- Four of these let a transformer of 950 kg, perhaps 1,050, be rolled into its cell, lengthwise or crosswise. Afterwards they hang on the unit outdoors for 25 years.
- Datum: the axle's middle. The axle is a plated steel pin of 16 mm.
- The fork's legs stand 58 apart inside and reach 30 below the axle. Its back is 88 above.
- When it rolls lengthwise, the lower edges of a steel skid lie 56 to each side of the axle and 46 above it.
- Load: 2.6 kN on level ground, and 1,050 x 9.81/2 = 5.2 kN when only two diagonal rollers bear.
- Walking pace, a few moves in its life, no greasing.
- 4,000 a year.

Slow, rare and heavily loaded rolling doesn't need a bearing. Cast iron can run straight on the steel pin, since its graphite lubricates it. The pressure is 5,200/(16 x 56) = 5.8 MPa at worst. Sand casting gives the rim, web and hub in one piece, and only the hub is machined: faced, drilled and reamed to 16.2.

The skid's edges limit the size. They lie √(56² + 46²) = 72 from the axle, so a radius of 65 passes them with 7 to spare. It also keeps the fork's legs 35 off the ground.

The hub is 56 long and guides the roller between the legs with 1 of play a side. The rim is only 40 wide and stays 9 clear of them. A 14 mm web joins the two, with fillets of 4.

The mould parts at mid-width, so the tread's draft makes it 0.5 higher in the middle on the radius. That crown stays as cast.

The part in build123d (millimetres):

```python
"""Roller. The axle's middle is the origin, and the axle lies along z, not level as in use. The tread stays as cast; its draft crowns it."""

from build123d import *

ROLLER_D, ROLLER_W, ROLLER_RIM, ROLLER_WEB, ROLLER_HUB_D, ROLLER_HUB_L = 130, 40, 10, 14, 38, 56
ROLLER_CROWN = 0.5
ROLLER_DRAFT = 2
ROLLER_FILLET = 4
AXLE_HOLE = 16.2


def outline(points, plane=Plane.XZ):
    """A closed outline through (u, v) or (u, v, corner radius)."""
    with BuildSketch(plane) as sketch:
        with BuildLine():
            Polyline(*[point[:2] for point in points], close=True)
        make_face()
        for u, v, radius in [point for point in points if len(point) == 3]:
            fillet(sketch.vertices().sort_by_distance((u, v))[0], radius)
    return sketch.sketch


tread, rim, hub = ROLLER_D / 2, ROLLER_D / 2 - ROLLER_RIM, ROLLER_HUB_D / 2
half = [
    (AXLE_HOLE / 2, ROLLER_HUB_L / 2), (hub - ROLLER_DRAFT, ROLLER_HUB_L / 2), (hub, ROLLER_WEB / 2, ROLLER_FILLET),
    (rim - ROLLER_DRAFT, ROLLER_WEB / 2, ROLLER_FILLET), (rim, ROLLER_W / 2, ROLLER_FILLET / 2), (tread - ROLLER_CROWN, ROLLER_W / 2, ROLLER_FILLET / 2),
]
with BuildPart() as roller:
    revolve(outline([*half, (tread, 0), *[(r, -z, *radius) for r, z, *radius in reversed(half)]]), Axis.Z)

result = roller.part
```
